Two equal pulleys, 170 mm apart, take the drive from a 200 W motor to the wrist reducer of a robot. One design should serve both shafts.

- Belt: HTD, 5 mm pitch, 9 mm wide, 460 mm long, ratio 1 : 1.
- Shafts: 11 mm, with a key 4 mm wide whose top lies 7 mm from the axis.
- Motor: on a plate with slots, in which it slides 2 mm each way along the line of centres before its screws are tightened.
- Torque: 1.0 N m at peak, in both directions, with no play on the shaft.
- Speed: up to 6,270 rpm.
- Room at each shaft: 50 mm in diameter, 14.5 mm between the reducer and the cover.
- The belt must stay on without a tensioner, and go on with both pulleys already mounted.
- Low inertia; closed, dry space.
- 1,000 a year.

The belt's length fixes the teeth: (460 − 2 × 170) / 5 = 24. That gives 37.06 mm over the tips.

Aluminium keeps the inertia low and is strong enough. At 1.0 N m the key pushes with 1.0 / 0.0055 = 180 N on about 18 mm², or 10 MPa. The blank is turned, its grooves milled, the keyway broached, and the whole anodised against wear.

The pulley has only one rim, 43 mm across. Mounted the other way round on the second shaft, the same piece guards the belt's other edge. On the reducer's shaft the rim lies outside, toward the cover. With the motor slid toward the reducer, the belt is hooked behind that rim, then slid onto the motor's pulley from its open side, which two rims would prevent. Sliding the motor back tightens the belt.

It is 12.5 mm long, within the 14.5 mm available, and the toothed part is 11 mm for a 9 mm belt. An M4 set screw presses on the key and takes out the play. Its hole opens in a tooth gap, and an 8 mm screw ends 1.3 mm below the groove's floor, clear of the belt.

The part in build123d (millimetres):

```python
"""J5 pulley."""

import math
from collections import namedtuple
from build123d import *

X, Y, Z = Vector(1, 0, 0), Vector(0, 1, 0), Vector(0, 0, 1)
LEAD = 0.8  # lead-in of bores and spigots
EDGE = 0.4  # chamfer on the cut edges that a hand meets
PITCH = {3: 0.5, 4: 0.7, 5: 0.8, 6: 1, 8: 1.25, 10: 1.5, 12: 1.75, 16: 2, 20: 2.5}
Motor = namedtuple("Motor", "frame length flange pilot circle screw shaft stub key plug watts kg end_screw", defaults=(None,))
J4_MOTOR = Motor(60, 118, 7, 50, 70, 4, 14, 24, 5, 10, 400, 1.7)
J5_MOTOR = Motor(60, 110, 7, 50, 70, 4, 11, 21, 4, 10, 200, 1.3)
Reducer = namedtuple("Reducer", "d flange spigot back neck neck_top out face circle screw count out_circle out_screw out_angles dowel input_d input_top bore")
J4_GEAR = Reducer(110, 12, 86, 14, 90, 29.5, 78, 34, 100, 4, 8, 64, 5, range(30, 360, 60), 4, 38, 18, 29)
J4_TEETH = 36
J4_MOTOR_TEETH = 26
J5_TEETH = 24
BELT_PITCH = 5
PULLEY_W = 12.5
PULLEY_RIM = 1.5
GROOVE_D = 3.175
GROOVE_DEPTH = 2.2
Seat = namedtuple("Seat", "at way d height inner lead back", defaults=(0, 0, False))
Pocket = namedtuple("Pocket", "plane length width r height")
Rim = namedtuple("Rim", "plane outline inside", defaults=(False,))
Holes = namedtuple("Holes", "spots way d depth kind drilled pitch sink", defaults=("drill", 0, 0, None))


def facing(at, way):
    """The plane at a point that looks along way."""
    way = Vector(way).normalized()
    across = Y if abs(way.X) > 0.5 else X
    return Plane(at, x_dir=across - way * across.dot(way), z_dir=way)


def tapped(spots, way, m, depth, through=False, pitch=None):
    pitch = pitch or PITCH[m]
    return Holes(spots, way, m, depth + (2 * pitch if through else 0), "tap", depth + (4 if through else 3) * pitch, pitch)


def beside_rim(rim, off, z=0):
    """A line that keeps "off" from a rim, on the side away from the metal, at height z over its face."""
    return rim.plane * rim.outline.outer_wire().offset_2d(-off if rim.inside else off, Kind.INTERSECTION).moved(Pos(0, 0, z))


def block(low, high):
    return Solid.make_box(*(Vector(high) - Vector(low)), Plane(low))


def turned(profile, at=(0, 0, 0), way=Z):
    """A solid of revolution from a closed profile of (diameter, height)."""
    plane = facing(at, way)
    outline = Wire.make_polygon([plane.from_local_coords((d / 2, 0, z)) for d, z in profile])
    return Solid.revolve(Face(outline), 360, Axis(plane.origin, plane.z_dir))


def slab(plane, length, width, r, height, taper=0):
    """A rounded rectangle, raised from a plane."""
    with BuildPart() as part:
        with BuildSketch(plane):
            SlotOverall(length, width) if 2 * r >= width else RectangleRounded(length, width, r)
        extrude(amount=height, taper=taper)
    return part.part


def core_d(holes):
    """The drill that goes before a tap or reamer."""
    return round(holes.d - (holes.pitch - 0.001 if holes.kind == "tap" else 0.2), 1)


def cutters(feature):
    """The solids that one feature takes away."""
    if isinstance(feature, Pocket):
        return [slab(*feature)]
    if isinstance(feature, Rim):
        cone = Solid.make_loft([beside_rim(feature, EDGE, -2 * EDGE), beside_rim(feature, -2 * EDGE, EDGE)], ruled=True)
        return [cone if feature.inside else Solid.extrude(Face(beside_rim(feature, 2 * EDGE, -2 * EDGE)), feature.plane.z_dir * 3 * EDGE) - cone]
    if isinstance(feature, Seat):
        d, h, lead = feature.d, feature.height, feature.lead
        mouth = [(d, lead - LEAD), (d + 2 * LEAD, lead), (d + 2 * LEAD, h)] if lead else [(d, h)]
        return [turned([(feature.inner, 0), (d, 0), *dict.fromkeys(mouth), (feature.inner, h)], feature.at, feature.way)]
    d, depth = feature.d, feature.depth
    core = core_d(feature)
    foot = [(0, -feature.drilled), (core, -feature.drilled), (core, -depth)] if feature.drilled else [(0, -depth)]
    top = [(d, 0), (feature.sink[0], 0), feature.sink, (0, feature.sink[1])] if feature.sink else [(d, 1), (0, 1)]
    return [turned([*foot, (d, -depth), *top], spot, feature.way) for spot in feature.spots]


def cut(*solids):
    add(list(solids), mode=Mode.SUBTRACT)


def machine(features):
    """Cuts seats, pockets, rims and holes into the part that is being built."""
    for feature in features:
        cut(*cutters(feature))


Round = namedtuple("Round", "outside bore holes", defaults=((), ()))


def steps(*lands, lead=0.5):
    """An outside of lands (diameter, from, to), both ends chamfered."""
    points = [point for d, low, high in lands for point in ((d, low), (d, high))]
    (d0, z0), (d1, z1) = points[0], points[-1]
    return [(d0 - 2 * lead, z0), (d0, z0 + lead), *points[1:-1], (d1, z1 - lead), (d1 - 2 * lead, z1)]


def bores(*lands, lead=0.5):
    """A bore of lands (diameter, from, to), both mouths chamfered."""
    points = [point for d, low, high in lands for point in ((d, low), (d, high))]
    (d0, z0), (d1, z1) = points[0], points[-1]
    return [(d0 + 2 * lead, z0), (d0, z0 + lead), *points[1:-1], (d1, z1 - lead), (d1 + 2 * lead, z1)]


def round_part(shape):
    with BuildPart() as part:
        with BuildSketch(Plane.XZ):
            inside = shape.bore or [(0, shape.outside[0][1]), (0, shape.outside[-1][1])]
            Polygon(*[(d / 2, z) for d, z in (*shape.outside, *reversed(inside))], align=None)
        revolve(axis=Axis.Z)
        machine(shape.holes)
    return part.part


def keyway(bore, key, low, high):
    return block((0, -key / 2, low), (key_top(bore, key) + 0.3, key / 2, high))


def key_top(bore, key):
    return bore / 2 + key / 2 - 0.5


PULLEYS = {"J4": (J4_TEETH, J4_GEAR.input_d, 5, 4), "J4 motor": (J4_MOTOR_TEETH, J4_MOTOR.shaft, J4_MOTOR.key, 8), "J5": (J5_TEETH, J5_MOTOR.shaft, J5_MOTOR.key, 8)}
SET_SCREW_Z = (PULLEY_W + PULLEY_RIM) / 2


def pulley_d(teeth):
    """Outside diameter of an HTD 5M pulley."""
    return round(teeth * BELT_PITCH / math.pi - 1.14, 2)


def groove_circle(teeth):
    return pulley_d(teeth) - 2 * GROOVE_DEPTH + GROOVE_D


def pulley_blank(teeth, bore, *_):
    d = pulley_d(teeth)
    return Round(steps((d + 6, 0, PULLEY_RIM), (d, PULLEY_RIM, PULLEY_W), lead=0.3), bores((bore, 0, PULLEY_W)), [tapped([Vector(d / 2, 0, SET_SCREW_Z)], X, 4, (d - bore) / 2 - 1.4, through=True)])


def pulley(teeth, bore, key_width, _):
    """A toothed pulley with one rim, a keyway and a set screw on the key."""
    with BuildPart() as part:
        add(round_part(pulley_blank(teeth, bore)))
        with BuildSketch(Plane.XY.offset(PULLEY_RIM)):
            with PolarLocations((groove_circle(teeth) + pulley_d(teeth)) / 4, teeth):
                SlotCenterToCenter((pulley_d(teeth) - groove_circle(teeth)) / 2, GROOVE_D)
        extrude(amount=PULLEY_W, mode=Mode.SUBTRACT)
        cut(keyway(bore, key_width, 0, PULLEY_W))
    return part.part


result = pulley(*PULLEYS['J5'])
```
